The last turning piece of a robot arm, to which users bolt their tools. Datum: the front face of the reducer output that carries it.

- Output: 56 mm across, with a centring recess of 22 mm, 3 mm deep, and eight M3 threads on a 48 mm circle, the first at 22.5°.
- Tool face 13 mm ahead of the datum, to ISO 9409-1-31.5-4-M5: four M5 on a 31.5 mm circle at 45°, a 5 H7 pin hole on that circle at 0°, spigot 40 h8, recess 20 H7.
- A bought lip seal, 60 × 80 × 8, stands round the part from 1 to 9 mm ahead of the datum and rubs on it.
- Loads: 240 N at 0.18 m ahead of the tool face, 33 N m of torque.
- Tools are changed often. IP54.
- 1,000 a year.

Tools come and go, so the M5 threads must last, and a rubber lip rubs on the outside. Both speak for steel: 42CrMo4, turned from bar, drilled, reamed and blackened. Before blackening, the surface under the lip is plunge-ground to Ra 0.2 to 0.8, since the fine spiral that turning leaves would pump grease or water past the lip.

The piece is a stack of three diameters, 15 mm long. A 21.96 mm spigot, 2 mm long, centres it in the output. A 60 mm disc, 9 mm thick, carries the seal's lip. The 40 mm tool spigot rises 4 mm above that.

The seal is pushed on over the disc's front edge, where a 0.5 mm chamfer at 45° could cut the lip or fold it back: a 60 mm shaft needs a lead-in about 2 mm across, at 30° or less. So this edge has a smooth taper 2 mm across and 3.5 mm long. That leaves the full 60 mm up to 5.5 mm ahead of the datum, and the lip runs between 3 and 5 mm. At the front face, 0.75 mm of metal remains outside the screws' counterbores.

The eight M3 heads lie on the ring between the tool spigot and the seal's surface, sunk 4 mm, so they never touch the tool. They leave 0.75 mm to the spigot and, behind the taper, 2.75 mm to the rim. By friction they hold about 8 × 2.2 kN × 0.15 × 0.024 m = 63 N m, against 33.

The M5 threads run right through, which gives up to 13 mm of thread. The output's face closes them from behind.

The model, in CadQuery:

```python
"""Tool flange. z = 0 is the back of the small spigot, 2 mm behind the front face of the reducer's output; z points to the tool."""

import cadquery as cq

FLANGE_DISTANCE = 160
LEAD_IN = 0.5
PLAY = 0.04
CLEAR = {3: 3.4, 4: 4.5, 5: 5.5, 6: 6.6, 8: 9, 10: 11}
HEAD = {3: (5.5, 2.5), 4: (7, 3), 5: (8.5, 4), 6: (10, 5), 8: (13, 6), 10: (16, 8)}  # ISO 4762: diameter, key
REDUCER_OUTPUT = (56, 20)  # diameter, height of its face
REDUCER_RECESS = (22, 3)  # in that face: diameter, depth
OUTPUT_BOLTS = (48, 8, 3)  # circle, count, thread
FLANGE_SEAL = (60, 80, 8)
SEAL_NOSE = (2, 3.5)  # taper of the disc's front edge, over which the seal's lip is pushed: across, long
A6_SEAT_Z = 127
TOOL_CIRCLE, TOOL_SPIGOT, TOOL_RECESS, TOOL_PIN = 31.5, 40, 20, 5  # ISO 9409-1-31.5-4-M5

FLANGE_Z = A6_SEAT_Z + REDUCER_OUTPUT[1] - 2
top = FLANGE_DISTANCE - FLANGE_Z
back, front, floor = 2, 11, 9  # the disc's faces and the floor of the tool's recess

small = (REDUCER_RECESS[0] - PLAY) / 2
rim = FLANGE_SEAL[0] / 2
spigot = (TOOL_SPIGOT - PLAY / 2) / 2
recess = TOOL_RECESS / 2
across, long = SEAL_NOSE

# the turned piece, as (radius, z)
profile = [
    (0, 0),
    (small - LEAD_IN, 0),
    (small, LEAD_IN),
    (small, back),
    (rim - LEAD_IN, back),
    (rim, back + LEAD_IN),
    (rim, front - long),
    (rim - across, front),
    (spigot, front),
    (spigot, top - LEAD_IN),
    (spigot - LEAD_IN, top),
    (recess + LEAD_IN, top),
    (recess, top - LEAD_IN),
    (recess, floor),
    (0, floor),
]
flange = cq.Workplane("XZ").polyline(profile).close().revolve(360, (0, 0, 0), (0, 1, 0))

# output screws
circle, count, thread = OUTPUT_BOLTS
flange = (
    flange.copyWorkplane(cq.Workplane("XY", origin=(0, 0, front)))
    .polarArray(circle / 2, 180 / count, 360, count)
    .cboreHole(CLEAR[thread], HEAD[thread][0] + 1, 4)
)

# tool screws
flange = (
    flange.copyWorkplane(cq.Workplane("XY", origin=(0, 0, top)))
    .polarArray(TOOL_CIRCLE / 2, 45, 360, 4)
    .hole(5, 14.6)
)

# pin hole
flange = (
    flange.copyWorkplane(cq.Workplane("XY", origin=(0, 0, top)))
    .pushPoints([(TOOL_CIRCLE / 2, 0)])
    .hole(TOOL_PIN, 7)
)

result = flange
```
